Shoulder and elbow of a small robot arm each turn on two bearings. On the left side this part is the journal, and the joint's leads pass through it. Distances run outward along the joint axis from the face of the moving printed link.

- Link: a 19.2 mm locating hole, at least 4 mm deep, and three M4 threads on a 27 mm circle.
- Bearing: 35 × 47 × 7 mm, from 2 to 9 mm out. It is pressed on at the bench, then goes into its housing together with this part. The housing's seat sets the axis.
- Leads: up to nine, in a rubber grommet inside a thin nylon bush, 15.9 mm across.
- Radial load: 150 N at most.
- The outer ring must stay free.
- For repairs it must come out of a tight bearing without blows on the plastic.
- Two per arm, so 200 a year; dry rooms.

A bearing journal wants a lathe, so I turn it from aluminium 6061-T6, with spigot, journal and shoulder in one chucking.

The journal is 35.01 mm, a light press in the bearing, and 9 mm long. A 38.5 mm shoulder behind it bears on the inner ring only. The 18.9 mm spigot enters the link by 3 mm with 0.3 mm of play. It finds the place, while the bearing decides the exact line.

The bore is 16 mm for the bush. Between it and the journal's surface lies the 27 mm screw circle: the 4.5 mm holes leave 3.25 mm of wall inside and 1.75 mm outside, plenty for 150 N.

Two further holes are tapped M4 right through. Screws turned into them push against the link and draw the journal out evenly, so nobody has to hammer on the housing.

The part in OpenSCAD (millimetres):

```openscad
// Cable stub.

$fn = 96;

B6807_BORE = 35;
B6807_WIDTH = 7;
CLEAR_M4 = 4.5;  // clearance holes
LEAD_IN = 0.4;  // chamfer of turned edges
PLAY = 0.1;  // what the spigot is under its nominal 19
GRIP = 0.01;  // middle of k6: a light press in the bearing, drawn out by the jacking threads
BEARING_AT = 2;
HEADS_AT = 13.5;
SPIGOT_D = 19;
SPIGOT_L = 3;
JOINT_BORE = 16;
JOINT_SHOULDER = 38.5;
JOINT_CIRCLE = 27;

JOURNAL_D = B6807_BORE + GRIP;
JOURNAL_END = BEARING_AT + B6807_WIDTH;

eps = 0.01;

// A bolt circle.
module circle_of(d, count, first = 0) {
    for (k = [0 : count - 1])
        rotate([0, 0, first + 360 * k / count])
            translate([d / 2, 0, 0])
                children();
}

module hole(d, a, b) {
    translate([0, 0, a - eps])
        cylinder(d = d, h = b - a + 2 * eps);
}

// Revolves a profile of (diameter, place along the axis) about the z axis.
module turned(profile) {
    rotate_extrude()
        polygon([for (p = profile) [p[0] / 2, p[1]]]);
}

module lathe_body() {
    c = LEAD_IN;
    spigot = SPIGOT_D - PLAY;
    turned([
        // outside
        [spigot - 2 * c, -SPIGOT_L],
        [spigot, -SPIGOT_L + c],
        [spigot, 0],
        [JOURNAL_D - 2 * c, 0],
        [JOURNAL_D, c],
        [JOURNAL_D, JOURNAL_END],
        [JOINT_SHOULDER - 2 * c, JOURNAL_END],
        [JOINT_SHOULDER, JOURNAL_END + c],
        [JOINT_SHOULDER, HEADS_AT - c],
        [JOINT_SHOULDER - 2 * c, HEADS_AT],
        // bore
        [JOINT_BORE + 2 * c, HEADS_AT],
        [JOINT_BORE, HEADS_AT - c],
        [JOINT_BORE, -SPIGOT_L + c],
        [JOINT_BORE + 2 * c, -SPIGOT_L]
    ]);
}

difference() {
    lathe_body();
    circle_of(JOINT_CIRCLE, 3) hole(CLEAR_M4, 0, HEADS_AT);
    circle_of(JOINT_CIRCLE, 2, 90) hole(4, 0, HEADS_AT);  // M4, for jacking screws
}
```
